Design the carrier for the glass code disc and the turn-counting magnet at the back of a servo motor. It turns at up to 6,000 rpm, accelerates at up to 48,000 rad/s² and warms by some 60 K.

Datum: the face it stands on, at the front.
- Shaft: 7.98 mm for the first 8.5 mm, then M6, ending at 17.5 mm. A 2 mm wide key stands 4.8 mm from the axis.
- A washer 10 mm across and a nut, together 5.9 mm high, press on the rear end.
- Disc: bore 12, outside 34, 1 mm thick, front face at 9.8 mm. Its tracks are centred optically after fitting.
- Magnet: a brittle ring, bore 14, outside 19, 3 mm long, close in front of the disc.
- A fixed lamp housing comes within 10.3 mm of the axis in front of the disc.

Yearly need: 60,000.

Disc and magnet both need a true face, so this is a turned part in 6061-T6, light and quick to cut. Bore and disc seat are finished in one chucking; the keyway is broached to 5.0 mm from the axis.

A 2 mm flange separates the two rings. On each side a raised land, 15 mm across, sets the height, and round it lies a bed 0.2 mm deep for flexible glue. Aluminium grows more than glass or magnet, and a thick, soft glue line takes up the difference.

The stem is 13.8 mm in the magnet's 14 mm bore. It grows only about 0.02 mm when warm, so it never loads the brittle ring. The disc's pilot is 11.7 mm, which leaves 0.15 mm all round for centring.

The hub is 11.2 mm long. It ends 0.4 mm above the disc, so the washer clamps the hub and not the glass, and the shaft still ends 0.4 mm past the nut. The 19.5 mm rim clears the lamp housing by 0.55 mm.

CAD program (FreeCAD, mm):

```python
"""Encoder hub."""

import FreeCAD as App
import Part
from FreeCAD import Vector

BRACKET_AT = 81.5
BRACKET_T = 10
ENCODER_AT = BRACKET_AT + BRACKET_T
STUB_D = 8
STUB_AT = 92
HUB_KEY = (2, 6, 1.2, 1)  # DIN 6885 A: square, long, deep in the shaft, deep in the hub
MASK_H = 10
MASK = (6, 0.5)
MASK_GAP = 0.3  # more than the rear bearing's end play
SHIM_T = 0.5  # DIN 988, chosen from 0.2 to 0.8 to set the mask's gap
HUB_AT = STUB_AT + SHIM_T
DISC = (12, 34, 1)  # bore, outside, thick
DISC_AT = ENCODER_AT + MASK_H + MASK[1] + MASK_GAP
HUB_D = 14
HUB_FLANGE = (19.5, 2)
HUB_LAND_D = 15  # disc and turn magnet rest on the flange's two lands
GLUE_BED = 0.2  # deep, round each land
DISC_PLAY = 0.3  # room to centre its tracks
TURN_MAGNET_PLAY = 0.2  # room for the warm hub to grow in the brittle ring
HUB_L = DISC_AT + DISC[2] + 0.4 - HUB_AT


def half_section(points):
    """Corners (r, z) of a shape that is revolved about Z."""
    corners = [Vector(r, 0, z) for r, z in points]
    return Part.Face(Part.makePolygon(corners + corners[:1]))


def hub_profile():
    """The outside, from the end that bears on the shim, at z = 0, to the end under the nut's washer."""
    seat, stem, pilot = DISC_AT - HUB_AT, (HUB_D - TURN_MAGNET_PLAY) / 2, (DISC[0] - DISC_PLAY) / 2
    under, land, rim = seat - HUB_FLANGE[1], HUB_LAND_D / 2, HUB_FLANGE[0] / 2
    return [(stem - 0.3, 0), (stem, 0.3), (stem, under), (land, under), (land, under + GLUE_BED), (rim, under + GLUE_BED),
            (rim, seat - GLUE_BED), (land, seat - GLUE_BED), (land, seat), (pilot, seat), (pilot, HUB_L - 0.3), (pilot - 0.3, HUB_L)]


bore = STUB_D / 2
section = half_section([*hub_profile(), (bore, HUB_L), (bore, 0.3), (bore + 0.3, 0)])
hub = section.revolve(Vector(0, 0, 0), Vector(0, 0, 1), 360)
keyway = Part.makeBox(bore + HUB_KEY[3], HUB_KEY[0], HUB_L, Vector(0, -HUB_KEY[0] / 2, 0))

result = hub.cut(keyway)
Part.show(result)
```
